All loads of a drone's tailplane pass through its middle, where its own spar crosses the top of the fin. The block that joins them lies between the tailplane's skins.

From the trailing edge forward, and up from the midplane:
- Room between the skins: chord 249 mm in the middle and 0.07 mm less for each mm outward, symmetrical, 18.7 mm to each side at 30% of the chord, rounded nose, straight tail. Hinge strips cross at 89.
- Tailplane spar: 16 mm tube, crosswise, at 170.
- Fin spar: 25 mm tube, upright, at 200, ending 11 up. It resists 24 N m of roll.
- Two posts on the fin, 13 mm across, end 10 below, at 226 and 106. M5 × 25 bolts go down into their 10 mm inserts, through 12 mm holes in the upper skin.
- Servo leads come up at 129 and leave to both sides.
- Touchdown load: 235 N.
- −20 °C to hot sun; 60 a year.

Two tubes cross here at right angles among bolts and cables, inside an aerofoil. Printed PA12 takes that shape as it is, where milling would need several set-ups.

The block has one section throughout: that of the room 20 mm out, less 0.15 mm for glue. As the skins taper, the gap in the middle grows to 0.25 mm at the thickest place and 1.6 mm at the nose; thickened glue fills it. It is 40 mm wide round the tubes and 24 mm wide behind them, where only the rear bolt and the leads need it.

The spar's bore is 16.3 mm, for glue. The fin's tube goes about 28 mm into a 25.4 mm blind bore, which is 29 mm deep. There 24 N m presses hardest at the bore's two ends, with 6 × 24,000 / (25 × 28²) = 7.3 MPa. About 9 mm of nylon stays between the two bores.

Each post enters a 13.4 mm pocket. Between post and bolt head lie 15 mm of nylon, so a 25 mm bolt fills its insert. The heads sink below the skin. Leads rise through a 10 mm hole into a 24 mm cross passage.

The model, in OpenSCAD:

```openscad
// Tail block.

$fn = 96;

BOND = 0.15;  // glue line against a skin
M5_CLEAR = 5.5;
// shares of the chord
CREST = 0.3;
KNEE = 0.55;
HALF_THICKNESS = 0.075;
WEDGE = 2 * HALF_THICKNESS / (2 - CREST - KNEE);  // slope of the straight part
SKIN = 0.9;

FIN_SPAR_Y = -200;

// The tailplane is a tapered surface along x, with its trailing edge on the x axis.
TAILPLANE_TIP = 571;
TAILPLANE_ROOT_CHORD = 250;
TAILPLANE_TIP_CHORD = 210;
TAILPLANE_SPAR_Y = -170;
TAILPLANE_LEAD_Y = -129;
TAILPLANE_Z = 735;

FIN_SPAR_D = 25;
TAIL_SPAR_D = 16;
FIN_SPAR_HEAD = TAILPLANE_Z + 11;
LEAD_D = 10;  // hole for the servo leads
TAIL_BOLTS_Y = [-226, -106];
TAIL_SEAT_Z = -10;
TAIL_HEAD_Z = 5;
TAIL_BOSS_D = 13;
TAIL_BLOCK = [40, 24];
SURFACE_CHORD = 80;
HINGE_GAP = 0.8;
HINGE_SPAR = 8;
HINGED_END = -SURFACE_CHORD - HINGE_GAP;

CURVE_STEPS = 64;

function chord(x) =
    TAILPLANE_ROOT_CHORD + (TAILPLANE_TIP_CHORD - TAILPLANE_ROOT_CHORD) * abs(x) / TAILPLANE_TIP;

function bezier(p, t) =
    len(p) == 1 ? p[0]
    : bezier([for (i = [0:len(p) - 2]) p[i] * (1 - t) + p[i + 1] * t], t);

// Control points of a quarter ellipse from start to end.
function quarter(start, corner, end) =
    [start, start + (corner - start) * 0.5523, end + (corner - end) * 0.5523, end];

// One side of the section at x, from nose to end, as y and z; grow counts from the skin's inside.
function aerofoil_side(x, side, grow, end) =
    let (
        c = chord(x) - SKIN,
        nose = -c - grow,
        top = side * (HALF_THICKNESS * c + grow),
        crest = [c * (CREST - 1), top],
        rear_corner = [c * ((CREST + KNEE) / 2 - 1), top],
        knee_y = c * (KNEE - 1),
        knee = [knee_y, side * (grow - knee_y * WEDGE)],
        tail = [end, side * (grow - end * WEDGE)],
        front = quarter([nose, 0], [nose, top], crest),
        rear = [crest, rear_corner, knee]
    )
    concat(
        [for (i = [0:CURVE_STEPS]) bezier(front, i / CURVE_STEPS)],
        [for (i = [1:CURVE_STEPS]) bezier(rear, i / CURVE_STEPS)],
        [tail]
    );

module aerofoil(x, grow, end) {
    upper = aerofoil_side(x, 1, grow, end);
    lower = aerofoil_side(x, -1, grow, end);
    polygon(concat(upper, [for (i = [len(lower) - 1:-1:1]) lower[i]]));
}

module section() {
    difference() {
        aerofoil(TAIL_BLOCK[0] / 2, -BOND, HINGED_END - HINGE_SPAR);
        translate([TAILPLANE_SPAR_Y, 0]) circle(d = TAIL_SPAR_D + 0.3);
        translate([TAILPLANE_LEAD_Y - 4, 0]) circle(d = 24);
    }
}

difference() {
    rotate([90, 0, 90])
        linear_extrude(TAIL_BLOCK[0], center = true)
            section();

    for (side = [1, -1])
        translate([side * (TAIL_BLOCK[1] / 2 + 10), TAILPLANE_SPAR_Y + TAIL_SPAR_D + 50, 0])
            cube([20, 100, 60], center = true);

    translate([0, TAILPLANE_LEAD_Y, -30])
        cylinder(d = LEAD_D, h = 30);

    translate([0, FIN_SPAR_Y, FIN_SPAR_HEAD - TAILPLANE_Z + 1 - 40])
        cylinder(r = FIN_SPAR_D / 2 + 0.2, h = 40);

    for (y = TAIL_BOLTS_Y) {
        translate([0, y, TAIL_SEAT_Z - 20])
            cylinder(r = TAIL_BOSS_D / 2 + 0.2, h = 20);
        translate([0, y, 0])
            cylinder(d = M5_CLEAR, h = 60, center = true);
        translate([0, y, TAIL_HEAD_Z])
            cylinder(r = 5, h = 20);
    }
}
```
